Please design the bare circuit board for a small clock module, 50,000 a year. It carries the parts and passes the push of the plugs to two screws.

Datum: the middle of the header's pin row, x pointing inboard, y along the row.
- Header: four 0.64 mm square pins at 2.54 mm pitch, soldered through the board. Tails reach 3 mm below the top face.
- Screws: two M3 at x = 24.9, y = ±7.6 mm, heads 5.6 mm across. Users overtighten them, and the copper under the heads must not tear loose.
- Clock chip: 10.3 x 10.3 mm over its leads, centred at x = 8.75, y = 0.
- Coin cell: 9.7 mm across, centred at x = 19.5, y = 0; its solder lands end at x = 27.5.

Plugging in pushes 3 N on each pin towards +x, 3.8 mm above the board. Surface parts except the cell go through lead-free reflow; the cell would burst in that heat, so its tabs are soldered by iron afterwards. Copper must stay 0.5 mm from any edge. The bay is 33 x 25 mm.

The board has to survive reflow, carry soldered pins and stand up to hard-driven screws. FR4 with plated holes suits all three, drilled and routed by a board house; how hard a screw it bears is to be tested.

**Outline.** A 5.6 mm copper ring under each head plus 0.5 mm of margin puts the end 3.3 mm past the screws. With 1.8 mm outside the pin row, the length is 24.9 + 3.3 + 1.8 = 30 mm. The width is 22 mm, which leaves 0.6 mm beside the rings. Corners are R2.

**Thickness.** At 1.6 mm the pin tails stand out 1.4 mm for soldering. The four plugs' 12 N bends the board by about 55 N·mm, only 10 MPa across the screw holes.

**Holes.** Pin holes are 1.1 mm, since a 0.64 mm square pin measures 0.91 mm across its corners. Screw holes are 3.2 mm. Round each, eight 0.6 mm holes on a 2.2 mm radius are plated to tie the copper on both faces together; 0.3 mm of board remains between them and the screw hole.

The model, in CadQuery:

```python
"""Board, drawn from the middle of its underside; the brief's datum, the middle of the pin row, is at x = -13.2 here."""

import cadquery as cq

BOARD_L, BOARD_W, BOARD_T, CORNER_R = 30, 22, 1.6, 2
MOUNT_X = 11.7
MOUNT_PITCH = 15.2
MOUNT_D = 3.2
RING_VIAS, RING_VIA_R, RING_VIA_D = 8, 2.2, 0.6
HEADER_X, PINS, PITCH = -13.2, 4, 2.54
PIN_HOLE_D = 1.1
MOUNTS = [(MOUNT_X, side * MOUNT_PITCH / 2) for side in (1, -1)]
PIN_YS = [((PINS - 1) / 2 - n) * PITCH for n in range(PINS)]  # GND, VCC, SCL, SDA

board = (
    cq.Workplane("XY")
    .box(BOARD_L, BOARD_W, BOARD_T, centered=(True, True, False))
    .edges("|Z")
    .fillet(CORNER_R)
    .faces(">Z")
    .workplane(origin=(0, 0, 0))
    .pushPoints(MOUNTS)
    .hole(MOUNT_D)
)
for x, y in MOUNTS:
    board = (
        board.faces(">Z")
        .workplane(origin=(x, y, 0))
        .polarArray(RING_VIA_R, 0, 360, RING_VIAS)
        .hole(RING_VIA_D)
    )
board = (
    board.faces(">Z")
    .workplane(origin=(0, 0, 0))
    .pushPoints([(HEADER_X, y) for y in PIN_YS])
    .hole(PIN_HOLE_D)
)

result = board
```
